Each end of an air cylinder's aluminium carriage needs a closing piece that also carries the end of a wiper frame. Heights are from the bore axis. The carriage's end face is 19 mm wide, tops out at 45 mm, and has two M3 threads 5.4 mm each side of centre at 39.5 mm, a 4 mm hole at 38.5 mm that is free for only 1.1 mm from the face, and an open passage 13.6 mm wide with its roof at 34.2 mm.

The wiper's outline reaches 8.5 mm beyond that face with 6 mm corner radii. It needs a groove from 28.6 to 29.6 mm, 1.5 mm deep, with a ledge under it set back 0.85 mm. The barrel's top is at 27 mm, and a steel band 0.15 mm thick lies on it. Loads are only the wiper's drag and knocks. Make 10,000 a year.

The wiper's groove has to continue round the corners, which would be slow to mill in the carriage. A moulded acetal piece gives it at no extra work, and both ends are alike.

A plate 2.5 mm thick closes the end face under two countersunk M3 screws. At its foot it sweeps out in a 6 mm toe, so that the wiper gets its full corner radius. The toe's top falls from 35.8 to 30.4 mm in a hollow curve. It is cored 3.6 mm deep from the back, to avoid a thick lump that would sink. The underside stays 0.8 mm above the barrel and 0.65 mm above its band.

The countersunk heads centre the piece on the carriage's threads, and so line its groove up with the carriage's. A 3.7 mm pilot in the 4 mm hole and a key under the passage's roof guide it on. Each has 0.15 mm of play a side against the screws' 0.2 mm, so they would hardly line the grooves up better by themselves.

The part in CadQuery (millimetres):

```python
"""Carriage end. A plate from x = 0, against the carriage. It sweeps out into a toe."""

from math import radians, tan
import cadquery as cq

SIDES = (1, -1)
MOULD_DRAFT = 0.6
CORE_DRAFT = 2
CORE_R = 0.6
SUNK_HEAD_D = 6.72
M3_HOLE = 3.4
CARRIAGE_L, CARRIAGE_W, CARRIAGE_TOP, CARRIAGE_R, END_T = 135, 19, 45, 1, 2.5
BODY_HALF = CARRIAGE_L / 2 - END_T
TOE_L, TOE_R, TOE_TIP, TOE_ROOT = 6, 6, 30.4, 35.8  # each end runs out in a toe that carries the scraper over the band: length, corners, heights
TOE_CORE = (11, 2.2, 3.6, 30.8)  # cored from the back: width, height, depth and middle
END_PILOT_L, END_KEY_H, END_PLAY = 0.9, 1.6, 0.15  # a pilot in the carriage's 4 mm hole and a key under the passage's roof guide each end on: length, key's height, play
CARRIAGE_BOTTOM, GROOVE_Z, GROOVE_DEPTH, LEDGE_BACK = 27.8, (28.6, 29.6), 1.5, 0.85  # the scraper's groove
BAND_WAY_W, BAND_WAY_Z = 13.6, (31.2, 34.2)  # the carriage's open passage: the second height is its roof, the first is not used here
END_SCREW_Y = 5.4
END_SCREW_Z = 39.5
SHOE_EYE_D = 4
SHOE_EYE_Z = 38.5


def narrowing(length, angle=MOULD_DRAFT):
    return length * tan(radians(angle))


def cored(outline, depth, draft=CORE_DRAFT, radius=CORE_R):
    """The room that a drafted core leaves, with its floor rounded."""
    return outline.extrude(depth, taper=draft).faces(">X").edges().fillet(radius)


def foot(out):
    """The carriage's foot from toe to toe, seen from above, and that much further out."""
    return (
        cq.Workplane("XY", origin=(-BODY_HALF, 0, 0))
        .rect(CARRIAGE_L + 2 * (TOE_L + out), CARRIAGE_W + 2 * out)
        .extrude(CARRIAGE_TOP)
        .edges("|Z")
        .fillet(TOE_R + out)
    )


tip, lean = END_T + TOE_L, narrowing(END_T + TOE_L)
low, high = GROOVE_Z
sweep_out = (
    cq.Workplane("XZ")
    .moveTo(END_T, TOE_ROOT)
    .radiusArc((tip, TOE_TIP), -1.2 * TOE_L)
    .lineTo(tip, high + lean)
    .lineTo(0, high)
    .lineTo(0, TOE_ROOT)
    .close()
)
neck = cq.Workplane("XZ").polyline([(0, low - 0.2), (tip, low - 0.2), (tip, high + 0.4), (0, high + 0.4)]).close()
ledge = (
    cq.Workplane("XZ")
    .polyline([(0, CARRIAGE_BOTTOM), (tip, CARRIAGE_BOTTOM + lean), (tip, low - lean), (0, low)])
    .close()
)
layers = [(sweep_out, foot(0)), (neck, foot(-GROOVE_DEPTH)), (ledge, foot(-LEDGE_BACK))]

end = (
    cq.Workplane("XY", origin=(0, 0, TOE_ROOT))
    .box(END_T, CARRIAGE_W, CARRIAGE_TOP - TOE_ROOT, centered=(False, True, False))
    .edges("|X and >Z")
    .fillet(CARRIAGE_R)
)
for side, plan in layers:
    end = end.union(side.extrude(CARRIAGE_W, both=True).intersect(plan))

width, height, depth, middle = TOE_CORE
hollow = cq.Workplane("YZ", origin=(0, 0, middle)).placeSketch(
    cq.Sketch().rect(width, height).vertices().fillet(1)
)
end = end.cut(cored(hollow, depth))

guides = (
    cq.Workplane("YZ")
    .moveTo(0, SHOE_EYE_Z)
    .circle(SHOE_EYE_D / 2 - END_PLAY)
    .moveTo(0, BAND_WAY_Z[1] - END_PLAY - END_KEY_H / 2)
    .slot2D(BAND_WAY_W - 2 * END_PLAY, END_KEY_H)
    .extrude(-END_PILOT_L)
)
end = end.union(guides).faces("<X").edges().chamfer(END_PILOT_L / 3)

end = (
    end.copyWorkplane(cq.Workplane("YZ", origin=(END_T, 0, 0)))
    .pushPoints([(y * END_SCREW_Y, END_SCREW_Z) for y in SIDES])
    .cskHole(M3_HOLE, SUNK_HEAD_D, 90, END_T)
)

result = end
```
